A shuttle carries a pallet sideways on two of these supports, one near each end. The pallet is 320 mm wide and weighs up to 32 kg. Take the centre of its underside as datum.

- The shuttle's table lies 89.5 mm below. It has M8 clearance holes 222 mm along the pallet from the centre and 70 mm to each side across it.
- Each support holds two bought rollers, 28 mm in diameter, with M6 studs. Their axes lie 14 mm below datum and 218 mm along. Their mounting faces stand 161 mm to each side.
- The lift that sets the pallet down fills everything within 195 mm along. Its stop begins 188 mm across, and beyond 240 mm along it also reaches in behind the pallet's end.

The shuttle starts and stops at 2 m/s², and the pallet must not slide off sideways. Later it is pushed out lengthwise. Dry hall; 24 a year.

Two supports share 314 N, so each roller carries about 79 N. Strength hardly matters; the interfaces set the shape. I make a shallow U from 20 mm 6061 plate. The laser cuts the outline and a mill cleans the edges, because the foot and the roller faces must be square. Two 9 mm holes hold it on the mill.

The foot is 200 mm wide, with two M8 threads 16 mm deep in its edge. A 20 mm plate leaves 6 mm beside each of them. From there the sides flare out to 179 mm, which stays 9 mm clear of the lift's stop. The plate occupies 212 to 232 mm along, so it clears the lift's rollers by 17 mm and its stop by 8 mm.

The uprights are 18 mm thick and tapped through for the rollers' studs. They rise 8 mm above the pallet's underside as lips, with 1 mm play a side, and carry the sideways force. Their inner tips are bevelled to lead the pallet in. The floor between them lies 10 mm under the rollers.

The part in OpenSCAD (millimetres):

```openscad
/*
Shuttle fork. X runs across the pallet and Y up, both from the datum.

Z runs along the pallet towards its end, from the plate's inner face, which lies 212 mm from the datum.
*/

$fn = 96;

SIDES = [-1, 1];
M8_PITCH = 1.25;
M8_TAP_DRILL = 6.8;
M8_CLEARANCE = 9;
STRUT = 40;
HALF = STRUT / 2;
LOWER = 235;
GUIDE_Y = 161;
SILL = 50;
BED_THICK = 11.5;
RUNNER = [44, 76, 30];
// risers under the shuttle's table, and the table itself
RISER_THICK = 22;
RISER_LONG = 200;
TABLE_THICK = 12;
TABLE_HIGH = RUNNER[2] + RISER_THICK;
// forks with rollers under the shuttle's pallet
FORK_X = 222;
FORK_THICK = 20;
FORK_SCREWS = 70;
FORK_ROLLER = 218;
BED_TOP = SILL + HALF + BED_THICK;
FORK_BASE = BED_TOP + TABLE_HIGH + TABLE_THICK - LOWER;
ROLLER = 28;
ROLLER_RAIL_THICK = 18;
ROLLER_RAIL_DROP = 32;
eps = 0.01;

// Of a 118 degree drill.
function point_length(d) = d / 2 / tan(59);

// An outline from its corners on the side of +X.
function symmetric(side) =
    concat(side, [for (i = [len(side) - 1 : -1 : 0]) [-side[i][0], side[i][1]]]);

// A blind tapped hole from its mouth at the origin, along +Z.
module tapped(size, core, pitch, depth) {
    drilled = depth + ceil(2.5 * pitch);
    rotate_extrude()
        polygon([
            [0, -eps],
            [size / 2, -eps],
            [size / 2, depth],
            [core / 2, depth],
            [core / 2, drilled],
            [0, drilled + point_length(core)]
        ]);
}

// A hole from its mouth at the origin, along +Z and out of the far face.
module through(d, depth) {
    translate([0, 0, -eps])
        cylinder(d = d, h = depth + 2 * eps);
}

ARM_TIP = GUIDE_Y + ROLLER_RAIL_THICK;
FORK_SIDE = [
    [RISER_LONG / 2, FORK_BASE],
    [ARM_TIP, -ROLLER_RAIL_DROP - 24],
    [ARM_TIP, 8],
    [GUIDE_Y + 3, 8],
    [GUIDE_Y, 3],
    [GUIDE_Y, -ROLLER_RAIL_DROP - 6]
];
FORK_FILLET = 6; // in the inner corners
FORK_OUTLINE = symmetric(FORK_SIDE);
FORK_HOLES = [for (s = SIDES) [s * 110, -60]]; // for holding it on the mill

difference() {
    linear_extrude(FORK_THICK)
        offset(r = -FORK_FILLET)
            offset(delta = FORK_FILLET)
                polygon(FORK_OUTLINE);

    for (hole = FORK_HOLES)
        translate(hole)
            through(M8_CLEARANCE, FORK_THICK);

    for (s = SIDES) {
        // M8 from below
        translate([s * FORK_SCREWS, FORK_BASE, FORK_THICK / 2])
            rotate([-90, 0, 0])
                tapped(8, M8_TAP_DRILL, M8_PITCH, 16);

        // M6 through the arms
        translate([s * ARM_TIP, -ROLLER / 2, FORK_ROLLER - FORK_X + FORK_THICK / 2])
            rotate([0, -s * 90, 0])
                through(6, ROLLER_RAIL_THICK);
    }
}
```
